In a microplate reader's measuring head, this body guides a slide of beam-splitting cubes and holds the lenses round it. Datum: optical axis x = y = 0, mounting deck z = 0.

- Slide: 146 x 46 x 26 mm, corner radius 6, x -108 to 38 at mid-stroke, top at z 46. It moves ±24 mm along x and needs end stops.
- Its pinion, 26 mm over the teeth, enters from above at (-72, -34).
- M20 x 1 lens tubes enter from both y sides at z 33, and from below on the axis.
- A cover block lies on top, on a black rubber gasket 0.4 mm thick when clamped: M4 screws at x -120, -30 and 15, y ±28; 4 mm dowels at (-100, 28) and (50, -28).
- M4 screws from below at x -120 and 40, y ±20.
- Reference beam across at x 59, z 10: 8 mm fibre ferrule at +y, held by an M3 set screw from the +x end; M8 x 1 photodiode at -y.
- M8 x 1 home sensor at the +x end.
- No stray light.
- Room: y -100 to 41.
- 400 a year.

Slide, lenses and fibre must share one set of axes, and room light must stay out. One block milled from 6061-T6 does both, with a pocket open at the top, where the cover block closes it. Black anodising resists the sliding and absorbs stray light.

The pocket is 26 mm deep and 46.15 mm wide, so the slide has 0.15 mm of play sideways. It is as deep as the slide is thick; the gasket leaves 0.4 mm above the slide and shuts the joint to light. It is 196 mm long: its ends stop the slide 1 mm beyond the 24 mm stroke. Its 5.5 mm corners fit inside the slide's 6 mm ones, so the flat ends meet first.

The side walls are 9.9 mm thick and take the lens threads and cover screws. Round the pinion the 66 mm wide bar bulges out to y -57. That gives the teeth 1.5 mm of room and keeps 8.5 mm of wall.

Under the pocket 20 mm of metal remains. It holds the mounting threads, 9 mm deep, and the reference tunnel, which runs below the slide and stays separate from the measuring light.

The model, in build123d:

```python
"""Head."""

import math
from build123d import *

PITCH = {3: 0.5, 4: 0.7, 5: 0.8, 8: 1, 20: 1}
DOWEL = 4
SLIP = 0.05
STAGE = 98
SLAB = 8
DECK = 163
RAIL_H = 13
BEAM = STAGE + RAIL_H + SLAB
CARRIAGE = BEAM + RAIL_H
BLOCKS_Y = 11
SENSOR_GAP = 0.8
AXIS, LOWER_AXIS = (4, 130), (60, 130)
HEAD_ENDS = (-141, 71)
HEAD_W = 66
BAY = 46
HEAD_H = 46
GUIDE_H = 20
GASKET_FITTED = 0.4
SLIDE_T = 8
MIRROR_W = 46
MIRROR_T = 26
PLAY = 0.15
OVERRUN = 1
HEAD_TOP = DECK + HEAD_H
GUIDE_Z = HEAD_TOP + GASKET_FITTED
GUIDE_TOP = GUIDE_Z + GUIDE_H
MIRROR_Z, SLIDE_Z = HEAD_TOP - MIRROR_T, GUIDE_TOP - SLIDE_T
BEAM_Z = MIRROR_Z + MIRROR_T / 2
CUBE_PITCH = 24
MIRROR_ENDS = (-108, 38)
FILTER_PITCH = 28
FILTERS = 7
SLIDE_ENDS = (-104, 132)
SLIDE_TRAVEL = FILTER_PITCH * (FILTERS - 1) / 2
MIRROR_STOP = CUBE_PITCH + OVERRUN
MODULE = 1
TEETH = 24
PINION_R = MODULE * TEETH / 2
PINION_ROOM = PINION_R + 2.5
MIRROR_PINION = (-72, MODULE - MIRROR_W / 2 - PINION_R)
HEAD_BOLTS, CAP_BOLTS, MOUTH_BOLTS = ([(x, y) for x in along for y in (-28, 28)] for along in ((-120, -30, 15), (-185, 110), (210,)))
HEAD_DOWELS = [(-100, 28), (50, -28)]
HEAD_FEET = [(x, y) for x in (-120, 40) for y in (-20, 20)]
REFERENCE = (59, 10)  #: x, height in the head
TUBE_D = 24
FERRULE_D = 8
LAMP_Y = 346
LAMP_Z = 296
WHEEL_D = 92
WHEEL_T = 14
WHEEL_X = -74
WHEEL_R = 34
WHEEL_ANGLE = 45
STAND_X = -108
X, Y, Z = Vector(1, 0, 0), Vector(0, 1, 0), Vector(0, 0, 1)
sin, cos, tan = (lambda a, f=f: f(math.radians(a)) for f in (math.sin, math.cos, math.tan))


def at(x, y, z, way=Z):
    return Plane((x, y, z), z_dir=way).location


def on(z, points, way=Z, about=(0, 0)):
    return [at(about[0] + x, about[1] + y, z, way) for x, y in points]


def sunk(places, by):
    return [p * Pos(0, 0, -by) for p in places]


HEAD_AT = Pos(*AXIS, 0)
WHEEL_Y, WHEEL_Z = LAMP_Y - WHEEL_R * cos(WHEEL_ANGLE), LAMP_Z + WHEEL_R * sin(WHEEL_ANGLE)
PORTS = [Plane(*p).location for p in (((AXIS[0], AXIS[1] + HEAD_W / 2, BEAM_Z), X, Y), ((AXIS[0], AXIS[1] - HEAD_W / 2, BEAM_Z), -X, -Y),
                                      ((*LOWER_AXIS, STAGE - SLAB), -X, -Z), ((STAND_X, LAMP_Y, LAMP_Z), -Z, -X))]  # the head takes the first two, at +y and -y; the others are elsewhere in the reader
TUNNEL = [Plane((AXIS[0] + REFERENCE[0], AXIS[1] + s * HEAD_W / 2, DECK + REFERENCE[1]), -Z, s * Y).location for s in (1, -1)]
FERRULE_SET = at(0, -TUBE_D / 2, -4, -Y)
SENSORS = [*sunk([Pos(170, BLOCKS_Y - 38, STAGE + RAIL_H), Pos(-105, BLOCKS_Y - 37, CARRIAGE), Pos(WHEEL_X + WHEEL_T / 2, WHEEL_Y, WHEEL_Z - WHEEL_D / 2),
                  HEAD_AT * Pos(SLIDE_ENDS[0] - SLIDE_TRAVEL + 5, 0, SLIDE_Z)], SENSOR_GAP), HEAD_AT * at(MIRROR_ENDS[1] + MIRROR_STOP + 0.2, 0, BEAM_Z, -X)]


def drill(places, d, depth=10):
    with Locations(*places):
        Hole(d / 2, depth)


def tap(places, m, depth):
    """A blind thread, with its core drilled three pitches deeper."""
    drill(places, m, depth)
    drill(places, m - PITCH[m], depth + 3 * PITCH[m])


def oblong(x0, x1, y0, y1):
    return [(x0, y0), (x1, y0), (x1, y1), (x0, y1)]


def head_plan(ends, *pinions):
    """A bar with a bay round each pinion."""
    with BuildSketch() as plan:
        Polygon(*oblong(*ends, -HEAD_W / 2, HEAD_W / 2), align=None)
        with Locations(*pinions):
            Rectangle(BAY, BAY)
        inside = lambda v: math.isclose(abs(v.Y), HEAD_W / 2) and ends[0] + 3 < v.X < ends[1] - 3
        fillet([v for v in vertices() if not inside(v)], 2)
        fillet([v for v in vertices() if inside(v)], 8.5)
    return plan.sketch


here = lambda places: [Pos(-AXIS[0], -AXIS[1], -DECK) * p for p in places]
with BuildPart() as head:
    extrude(head_plan(HEAD_ENDS, MIRROR_PINION), HEAD_H)
    with BuildSketch(Plane.XY.offset(HEAD_H)):  # its ends stop the mirror slide
        Polygon(*oblong(MIRROR_ENDS[0] - MIRROR_STOP, MIRROR_ENDS[1] + MIRROR_STOP, -(MIRROR_W + PLAY) / 2, (MIRROR_W + PLAY) / 2), align=None)
        fillet(vertices(), 5.5)
        with Locations(MIRROR_PINION):
            Circle(PINION_ROOM)
    extrude(amount=-MIRROR_T, mode=Mode.SUBTRACT)
    drill([Pos()], 20, HEAD_H)
    drill(here(PORTS[:2]), 20, 11)
    drill(here(TUNNEL[:1]), 7, HEAD_W)
    drill(here(TUNNEL[:1]), FERRULE_D + SLIP)
    drill(here([TUNNEL[0] * FERRULE_SET]), 3)
    drill(here([TUNNEL[1], SENSORS[4]]), 8)
    drill(on(HEAD_H, HEAD_DOWELS), DOWEL + SLIP, 6)
    drill(on(HEAD_H, HEAD_DOWELS), DOWEL - 0.2, 8)
    tap(on(HEAD_H, HEAD_BOLTS), 4, 10)
    tap(on(0, HEAD_FEET, -Z), 4, 9)

result = head.part
```
